On a clip-top glass jar, this part anchors both the hinge and the clamp to the neck. It sits in a groove 3 mm wide with a 102 mm floor diameter, under a 110 mm bead; take the jar's axis and a plane 1.3 mm below that bead as datum. In front, it carries the two 2.5 mm pivot tips of a lever, 65 mm out and 2.5 mm above the plane, between lever legs 21.5 mm apart inside. Behind, two lid hooks of 2.5 mm wire, 9.5 mm each side of centre, pull up on it 65.5 mm out, and a separate link holds it closed across two legs 26 mm apart. The lever pulls up with 135 N when shut and up to 350 N in passing; the hinge pulls up with about 125 N when shut. It must give slightly, as glass diameters vary by 1.8 mm. It gets wet often. 200,000 a year.

The part has to be a bearing, a hinge and a spring, so I make it from one unbroken length of 2.5 mm stainless spring wire 301 on a CNC wire former. Each front leg takes 175 N at 11.6 mm from the edge of the glass: 2,030 N·mm on a 1.53 mm³ section, about 1,320 MPa. That is just inside the 1,350 or so that the wire springs back from, and 2.2 mm wire would fail. The tight bend there is the spot to test.

The band lies 0.4 mm off the groove's floor, which takes up glass scatter and lets the rear legs be pinched for the link. Each leg winds into an eye with a 2.9 mm bore for the 2.5 mm tip. The eye steps 2.7 mm sideways as it winds, so the wire passes its own start. A bridge joins the two eyes. At the back the ends turn toward each other as hinge pins, open at the middle, so they can be sprung into the hooks from both sides.

The model, in CadQuery:

```python
"""Neck wire."""

from math import asin, cos, radians, sin, tan
import cadquery as cq

NECK_GROOVE_R = 51
WIRE = 2.5
BEND_R = 3
BOW_R = 25
EYE_R = 2.7
PASS = 0.2
DEBURR = 0.3
BAND_SLACK = 0.4  # over the neck groove's floor: takes up the glass's scatter, and lets the legs be pinched
SAG_FROM_X, SAG = 55.5, 2  # what the clamp's pull leaves of the downward set of the neck wire's eyes
EYE_LEG, NECK_EYE_TURN = 9.5, 215
HINGE_X = -65.5
NECK_EYE_Y = 8.5
HINGE_LEG_Y = 13
PIN_TIP_Y = 3


def polar(length, angle):
    """A step in the upright plane through hinge and clamp."""
    return cq.Vector(cos(radians(angle)), 0, sin(radians(angle))) * length


def eye(start, heading, radius, turn, rise):
    """The points of an eye after its start, wound upward from heading and rising along y to pass its own start."""
    centre, steps = start + polar(radius, heading + 90), 12
    return [centre + polar(radius, heading - 90 + turn * k / steps) + cq.Vector(0, rise * k / steps, 0)
            for k in range(1, steps + 1)]


def neck_wire_path():
    """The near half, from the hinge pin's tip to the middle of the bridge. The origin is the middle of the band."""
    radius = NECK_GROOVE_R + BAND_SLACK + WIRE / 2
    hinge, clamp = (asin((y + BEND_R) / (radius + BEND_R)) for y in (HINGE_LEG_Y, NECK_EYE_Y))

    sag = cq.Vector(SAG_FROM_X, -NECK_EYE_Y, 0)
    bow = BOW_R * tan(radians(SAG / 2))
    leg_end = sag + polar(EYE_LEG, -SAG)
    bearing = eye(leg_end, -SAG, EYE_R, NECK_EYE_TURN, WIRE + PASS)
    leg_heading, bridge_heading = polar(1, -SAG), polar(1, NECK_EYE_TURN - SAG)
    corner = bearing[-1] - bridge_heading * (bearing[-1].z / bridge_heading.z)

    return (
        cq.Workplane("XY")
        # Hinge pin
        .moveTo(HINGE_X, -PIN_TIP_Y)
        .lineTo(HINGE_X, -HINGE_LEG_Y + BEND_R)
        .tangentArcPoint((HINGE_X + BEND_R, -HINGE_LEG_Y), relative=False)
        .lineTo(-(radius + BEND_R) * cos(hinge), -HINGE_LEG_Y)
        # Band in its groove, turned outward at hinge and clamp
        .tangentArcPoint((-radius * cos(hinge), -radius * sin(hinge)), relative=False)
        .threePointArc((0, -radius), (radius * cos(clamp), -radius * sin(clamp)))
        .tangentArcPoint(((radius + BEND_R) * cos(clamp), -NECK_EYE_Y), relative=False)
        # The lever's bearing
        .lineTo(SAG_FROM_X - bow, -NECK_EYE_Y)
        .tangentArcPoint(sag + polar(bow, -SAG), relative=False)
        .polyline([leg_end], includeCurrent=True)
        .spline(bearing, tangents=[leg_heading, bridge_heading], scale=False, includeCurrent=True)
        # Bridge to the other bearing
        .polyline([corner - bridge_heading * BEND_R], includeCurrent=True)
        .tangentArcPoint(corner + cq.Vector(0, BEND_R, 0), relative=False)
        .lineTo(corner.x, 0)
        .wire()
    )


path = neck_wire_path()
diameter = WIRE

wire = (
    cq.Workplane("XZ", origin=(HINGE_X, -PIN_TIP_Y, 0))
    .circle(diameter / 2)
    .sweep(path, transition="transformed")
    .mirror("XZ", union=True)
)

result = wire.faces("%PLANE").edges().chamfer(DEBURR)
```
